A camera head turns endlessly on a fixed vertical spindle. This part holds the bearings in the head's floor. Datum: the floor's underside on the spindle axis, z up.

- Floor: 8 mm thick, 46 mm hole. Two M5 threads at (±14, -39).
- Worm housing on the floor: M5 threads at (±14, 39), screws from below through 5.5 mm holes in the floor. It must shift slightly to set the gear mesh.
- Two 6805 bearings (25 x 37 x 7) at z 1 to 8 and 44 to 51, with a loose spacer between their outer rings.
- Below them, a 37 mm circlip and a 28 x 37 x 4 lip seal.
- The gear's 28 mm hub reaches down to the upper bearing; its rim starts at z 59.
- The fixed base's top lies at z -8.

The head weighs 13 kg, centred at z 180. Take 1 g sideways and 3 g vertically. 200 a year, outdoors.

Both bearings must line up, so they share one 37 mm bore, turned in 6061 bar in a single setting. At 1 g the head's 128 N acts 132 mm above the upper bearing; with 43 mm between centres, the bearings see about 520 and 390 N.

At the top a shoulder with a 33 mm hole rests on the upper outer ring. The head's weight passes through it, and the circlip holds only against lift. The gear's hub clears the hole by 2.5 mm. The circlip's groove is 39 mm across, and the bore runs on below it to seat the seal.

A 45.94 mm barrel centres the part in the floor. Its flange, 100 mm across and 6 mm thick, stays 2 mm above the fixed base.

Two countersunk screws fix the flange. The worm housing's screws sit in flat 11 mm counterbores with 5.5 mm holes, so the housing can shift 0.25 mm each way before they are tightened.

CAD program (FreeCAD, mm):

```python
"""Pan cartridge. z = 0 is the head's tilt axis; the floor's underside, the brief's datum, lies at z = -198."""

import FreeCAD as App
import Part
from FreeCAD import Vector


def grid(u, v, centre=(0, 0)):
    """The points at +-u and +-v about a centre."""
    return [(centre[0] + a, centre[1] + b) for a in sorted({-u, u}) for b in sorted({-v, v})]


head_bottom = -198
cartridge_screws = grid(14, 39)
pan_worm_screws, pan_body_screws = ([p for p in cartridge_screws if s * p[1] > 0] for s in (1, -1))
cartridge_bore_d, cartridge_seat = 11, -201  # flat seats let the worm's housing shift, so that the mesh is set at assembly
pan_groove = 39  # DIN 472, for a 37 bore
pan_bearings = (-197, -154)  # two 6805, 25 x 37 x 7
pan_top = pan_bearings[1] + 7
cartridge_profile = [(19, -204), (49.5, -204), (50, -203.5), (50, head_bottom), (22.97, head_bottom), (22.97, pan_top + 2), (22, pan_top + 3), (16.5, pan_top + 3), (16.5, pan_top), (18.5, pan_top),
                     (18.5, -197), (pan_groove / 2, -197), (pan_groove / 2, -198.6), (18.5, -198.6), (18.5, -203.5)]


def drill(shape, z, points, d, depth):
    """Cut holes that go down from height z."""
    return shape.cut([Part.makeCylinder(d / 2, depth, Vector(x, y, z - depth)) for x, y in points])


def turned(profile):
    """A profile of (radius, height) revolved about the z axis."""
    points = [Vector(r, 0, z) for r, z in profile]
    face = Part.Face(Part.makePolygon(points + points[:1]))
    return face.revolve(Vector(0, 0, 0), Vector(0, 0, 1), 360)


part = turned(cartridge_profile)
part = drill(part, head_bottom, pan_worm_screws, 5.5, 6)
part = drill(part, cartridge_seat, pan_worm_screws, cartridge_bore_d, 3)
part = drill(part, head_bottom, pan_body_screws, 5.5, 6)
# 90 degree countersinks, open at the bottom
part = part.cut([Part.makeCone(5.6, 2.75, 5.6 - 2.75, Vector(x, y, -204)) for x, y in pan_body_screws])

result = part
Part.show(result)
```
